Design the sliding shaft that carries a starter's pinion. Positions are ahead of the mounting face, shaft at rest; it travels 12 mm forward.

- Pinion: 17 to 30.5, hexagon bore 12.35 across flats. It can slide back 8.5 with a 1 mm washer, bore 14.3, on a spring of 16.1 inside diameter seated near −2.
- Collar in front, bore 12.2, opened to 14.3 over its rear 3.8, held by a DIN 7993 A12 ring at 36.
- Ball bearing, bore 20, from −5 to 7; a return spring, 21 inside, pushes back from it.
- Fork washer, bore 17.4, front face at −29.2, pushes the shaft forward.
- Drive tube from −39.2: right-hand helix, 12 starts, lead 84, bore 14.3, grooves to 16.8 and 3.8 wide along the axis. A step at −51.7 stops a DIN 7993 A14 ring on the tail.

A kickback brings 90 N m, and 9.5 kN sideways at 38 with the shaft thrown. Greased at the rear, dusty in front. 200,000 a year.

The sideways load decides the steel. The thinnest loaded section is the 12 mm groove where the hexagon ends; thrown, it lies 17 mm behind the load. That makes 160 N m, or 940 MPa in bending before the notch, so I use 16MnCr5, carburised, and give the groove a 1.75 mm radius. Its rear flank also stops the sliding washer.

The blank is cold-headed with its hexagon, 12.2 mm across flats. Grooves and neck are cut on a lathe, and the helix on a gear shaper, whose stroke ends in the neck; a hob would run on through those 5.5 mm and notch the wall in front. The helix runs out in a 14 mm neck, whose front wall rests on the tube when the shaft is back. With the shaft thrown, 10 mm of full helix stays engaged.

The journal is ground to 19.96 mm to slide in the bearing, and a 1 mm fillet at its front end centres the pinion's spring. A flange 24 mm across and 2.5 mm thick takes the fork washer on one side and the return spring on the other.

The part in FreeCAD (millimetres):

```python
"""Pinion shaft."""

from math import cos, radians, sin, sqrt
import FreeCAD as App
import Part
from FreeCAD import Vector


def polar(r, angle):
    return Vector(r * cos(radians(angle)), r * sin(radians(angle)), 0)


PLAY = 0.04
HELIX, LEAD = (12, 14.1, 16.6), 84
HELIX_GROOVES = (3.7, 3.8)
HEXAGON = (12.2, 14, 0.5)
HEXAGON_TURN = 10
FRONT_BEARING = (20, 42, 12)
ROOF_Z = -17.5
PULL = 8.5
ROD_ARM = 15
FORK_ARM = 21
PAD_R = 6
FORK_TRAVEL, FORK_GAP = PULL * FORK_ARM / ROD_ARM, 0.5  # the returning shaft lands on the tube, not on the fork
SHIFT_WASHER = (HELIX[2] + 0.8, 24.4, 1)
ROD_HEAD_H = 2.5
PIVOT_Z = ROOF_Z - ROD_HEAD_H - PAD_R - PULL / 2
FORK_Z = PIVOT_Z - FORK_TRAVEL / 2 + PAD_R
JOURNAL_D = FRONT_BEARING[0] - PLAY
JOURNAL_TOP = -2
SHANK_D = 15.4
THRUST_Z, THRUST_D, THRUST_H = FORK_Z + SHIFT_WASHER[2] + FORK_GAP, 24, 2.5
TIP_D, TIP_Z, TAIL_D, TAIL_Z, HELIX_Z, NECK_Z, NECK_CORNER = 12, 37.6, 14, -66.3, -62.5, -44.7, 0.6
PINION_Z, PINION_W, DUST_WASHER, YIELD = 17, 13.5, (HEXAGON[1] + 0.3, 27.4, 1), 8.5
DUST_WASHER_Z = PINION_Z - DUST_WASHER[2]
RUN_OUT_D, RUN_OUT_R = 12, 1.75  # the hexagon ends in a round groove, on whose rear flank the dust washer stops
RUN_OUT_Z = DUST_WASHER_Z - YIELD + sqrt(RUN_OUT_R**2 - (RUN_OUT_R - (DUST_WASHER[0] - RUN_OUT_D) / 2)**2)
SHANK_FILLET = 1
THRUST_FILLET = 0.5
COLLAR_Z = PINION_Z + PINION_W
FRONT_RING, TAIL_RING = (TIP_D, 1, 36), (TAIL_D, 1, -64.2)  # DIN 7993: shaft, wire, height
TUBE_TOP = -39.2


def hexagon(height):
    """The shaft's drive profile, from the run-out upwards."""
    corners = [polar(HEXAGON[0] / 2 / cos(radians(30)), HEXAGON_TURN + 60 * k) for k in range(6)]
    prism = Part.Face(Part.makePolygon(corners + corners[:1])).extrude(Vector(0, 0, height))
    upright = [e for e in prism.Edges if abs(e.Vertexes[0].Z - e.Vertexes[-1].Z) > height / 2]
    return prism.makeFillet(HEXAGON[2], upright).translated(Vector(0, 0, RUN_OUT_Z))


def helix_grooves(d0, d1, width, z0, z1):
    """The grooves of the helical spline, between two diameters and two heights."""
    r0, r1, angle = d0 / 2, d1 / 2, 180 * width / LEAD
    profile = Part.Wire([
        Part.makeLine(polar(r0, -angle), polar(r1, -angle)),
        Part.Arc(polar(r1, -angle), polar(r1, 0), polar(r1, angle)).toShape(),
        Part.makeLine(polar(r1, angle), polar(r0, angle)),
        Part.Arc(polar(r0, angle), polar(r0, 0), polar(r0, -angle)).toShape(),
    ])
    helix = Part.Wire(Part.makeHelix(LEAD, z1 - z0, r0))
    groove = helix.makePipeShell([profile], True, True).translated(Vector(0, 0, z0))
    return [groove.rotated(Vector(0, 0, 0), Vector(0, 0, 1), 360 * (z0 / LEAD + k / HELIX[0])) for k in range(HELIX[0])]


def lines(*points):
    """Edges through points given as radius and height."""
    return Part.makePolygon([Vector(r, 0, z) for r, z in points]).Edges


def corner_arc(r, z, dz):
    """Rounding of the inner corner at r, z, which meets the upright side at z + dz."""
    size, k = abs(dz), 1 - sqrt(0.5)
    return Part.Arc(Vector(r, 0, z + dz), Vector(r + k * size, 0, z + k * dz), Vector(r + size, 0, z)).toShape()


def turned(edges):
    """The solid that a closed outline makes around the shaft's axis."""
    return Part.Face(Part.Wire(edges)).revolve(Vector(0, 0, 0), Vector(0, 0, 1), 360)


def pinion_shaft_blank():
    """The round shaft before hexagon, helix, neck and grooves are made."""
    tip, front, shank, journal, flange, rear, tail = (d / 2 for d in (TIP_D, HEXAGON[1], SHANK_D, JOURNAL_D, THRUST_D, HELIX[2], TAIL_D))
    return turned(
        lines(
            (0, TIP_Z),
            (tip - 0.4, TIP_Z),
            (tip, TIP_Z - 0.4),
            (tip, COLLAR_Z + 0.4),
            (front, COLLAR_Z - 0.6),
            (front, RUN_OUT_Z),
            (shank, RUN_OUT_Z),
            (shank, JOURNAL_TOP + SHANK_FILLET),
        )
        + [corner_arc(shank, JOURNAL_TOP, SHANK_FILLET)]
        + lines(
            (shank + SHANK_FILLET, JOURNAL_TOP),
            (journal, JOURNAL_TOP),
            (journal, THRUST_Z + THRUST_H),
            (flange, THRUST_Z + THRUST_H),
            (flange, THRUST_Z),
            (rear + THRUST_FILLET, THRUST_Z),
        )
        + [corner_arc(rear, THRUST_Z, -THRUST_FILLET)]
        + lines(
            (rear, THRUST_Z - THRUST_FILLET),
            (rear, HELIX_Z + 0.8),
            (tail, HELIX_Z),
            (tail, TAIL_Z + 0.5),
            (tail - 0.5, TAIL_Z),
            (0, TAIL_Z),
            (0, TIP_Z),
        )
    )


def ring_groove(r, wire_r, z):
    return Part.makeTorus(r, wire_r, Vector(0, 0, z))


around_hexagon = Part.makeCylinder(SHANK_D, TIP_Z, Vector(0, 0, RUN_OUT_Z)).cut(hexagon(TIP_Z))

neck = turned(
    lines((THRUST_D / 2, NECK_Z), (TAIL_D / 2 + NECK_CORNER, NECK_Z))
    + [corner_arc(TAIL_D / 2, NECK_Z, NECK_CORNER)]
    + lines((TAIL_D / 2, NECK_Z + NECK_CORNER), (TAIL_D / 2, TUBE_TOP - NECK_CORNER))
    + [corner_arc(TAIL_D / 2, TUBE_TOP, -NECK_CORNER)]
    + lines((TAIL_D / 2 + NECK_CORNER, TUBE_TOP), (THRUST_D / 2, TUBE_TOP), (THRUST_D / 2, NECK_Z))
)

shaft = (
    pinion_shaft_blank()
    .cut(around_hexagon)
    .cut(ring_groove(RUN_OUT_D / 2 + RUN_OUT_R, RUN_OUT_R, RUN_OUT_Z))
    .cut(neck)
)
for groove in helix_grooves(HELIX[1], HELIX[2] + 1, HELIX_GROOVES[0], HELIX_Z - 1, NECK_Z + 1):
    shaft = shaft.cut(groove)
for d, wire, z in (FRONT_RING, TAIL_RING):
    shaft = shaft.cut(ring_groove(d / 2, wire / 2, z))

result = shaft.removeSplitter()
Part.show(result)
```
